We need an upright that holds the outer end of a track sprocket's axle on a mower. It stands inside the loop of the track, whose inner face passes 96 mm from the sprocket's axis.

Datum: the sprocket's axis and the track's middle plane. A fixed stub carries the bearing, which is centred 41 outboard. Its collar ends 59 outboard of the middle plane, and a 28 diameter spigot beyond it is for you to hold. Below is a flat pad, 190 long and 47 wide, from 17 to 64 outboard, with its top 127 under the axis. It has three M8 threads, 82 apart, the middle one under the axis, on a line 28 outboard. Shims of 0.5 to 4 mm go between.

The frame is welded, so the pad can be a millimetre out in any direction; the shaft decides the true position. Allow 860 N down on the stub. Mud packs in here. 1,200 a year.

The load comes down outside the bolt line, so this is a bracket: a foot on the pad and an upright folded from it. One 5 mm S235 sheet, laser cut with one bend line, gives both, and the stub's spigot is welded into a 28.2 hole.

The upright stands on two legs, each 34 wide, across a 148 base. Between them an arch lets mud fall out. The weak section is where the legs meet the foot. The bearing lies about 20 mm inboard of the upright, so 860 N gives 18 N m. On 68 × 5 mm that is about 62 MPa, well under yield.

The top is rounded at 44 around the axis, far inside the track's 96.

The foot's holes are 11 for M8 bolts, which leaves 1.5 mm of movement every way. With the shims, the plate can be bolted down where the shaft puts it, and does not force the bearing into line.

The model, in CadQuery:

```python
"""Support plate. Origin: the middle of its outer lower edge."""

import math
import cadquery as cq

SIDES = (-1, 1)
BEAM_TOP = 156
SPROCKET_Z = 295
SUPPORT_Y, SUPPORT_T, SUPPORT_FOOT, SUPPORT_BASE, SUPPORT_TOP_R = 455, 5, 47, 148, 44
ARCH_W, ARCH_R, ARCH_TOP = 80, 32, 224
PAD_L, PAD_T, PAD_HOLE_Y, PAD_HOLES = 190, 12, 419, (-82, 0, 82)
SHIM_T, FOOT_HOLE = 2, 11  # the shim is picked from 0.5 to 4, and the foot is bolted down where the shaft puts it
STUB_SPIGOT_D = 28


def polar(r, degrees):
    return r * math.cos(math.radians(degrees)), r * math.sin(math.radians(degrees))


PAD_HOLE_IN = SUPPORT_Y - PAD_HOLE_Y

t, low = SUPPORT_T, BEAM_TOP + PAD_T + SHIM_T + 2 * SUPPORT_T
leg_w = (SUPPORT_BASE - ARCH_W) / 2
leg_x = (SUPPORT_BASE + ARCH_W) / 4

# foot
plate = (
    cq.Workplane("XY", origin=(0, 2.5 * t, 0))
    .box(PAD_L, SUPPORT_FOOT - 2.5 * t, t, centered=(True, False, False))
    .edges("|Z")
    .fillet(4)
)

# bends, each with a short tab into the foot
c, _ = polar(1, 45)
for s in SIDES:
    tab = cq.Workplane("XY", origin=(s * leg_x, 2 * t, 0)).box(leg_w, t, t, centered=(True, False, False))
    bend = (
        cq.Workplane("YZ", origin=(s * leg_x, 0, 0))
        .moveTo(2 * t, 0)
        .threePointArc((2 * t * (1 - c), 2 * t * (1 - c)), (0, 2 * t))
        .lineTo(t, 2 * t)
        .threePointArc((2 * t - t * c, 2 * t - t * c), (2 * t, t))
        .close()
        .extrude(leg_w / 2, both=True)
    )
    plate = plate.union(tab).union(bend)

foot_holes = (
    cq.Workplane("XY")
    .pushPoints([(x, PAD_HOLE_IN) for x in PAD_HOLES])
    .circle(FOOT_HOLE / 2)
    .extrude(t)
)
plate = plate.cut(foot_holes)

# upright, with the arch between its legs
top = SPROCKET_Z - low
splay = math.degrees(math.atan2(SUPPORT_BASE / 2, top) - math.asin(SUPPORT_TOP_R / math.hypot(SUPPORT_BASE / 2, top)))
x, z = polar(SUPPORT_TOP_R, splay)
arch_x, arch_z = polar(ARCH_R, 22)
arch_z += ARCH_TOP - low - ARCH_R
upright = (
    cq.Workplane("XZ", origin=(0, 0, 2 * t))
    .moveTo(-SUPPORT_BASE / 2, 0)
    .lineTo(-ARCH_W / 2, 0)
    .lineTo(-arch_x, arch_z)
    .threePointArc((0, ARCH_TOP - low), (arch_x, arch_z))
    .lineTo(ARCH_W / 2, 0)
    .lineTo(SUPPORT_BASE / 2, 0)
    .lineTo(x, top + z)
    .threePointArc((0, top + SUPPORT_TOP_R), (-x, top + z))
    .close()
    .moveTo(0, top)
    .circle((STUB_SPIGOT_D + 0.2) / 2)
    .extrude(-t)
)

result = plate.union(upright)
```
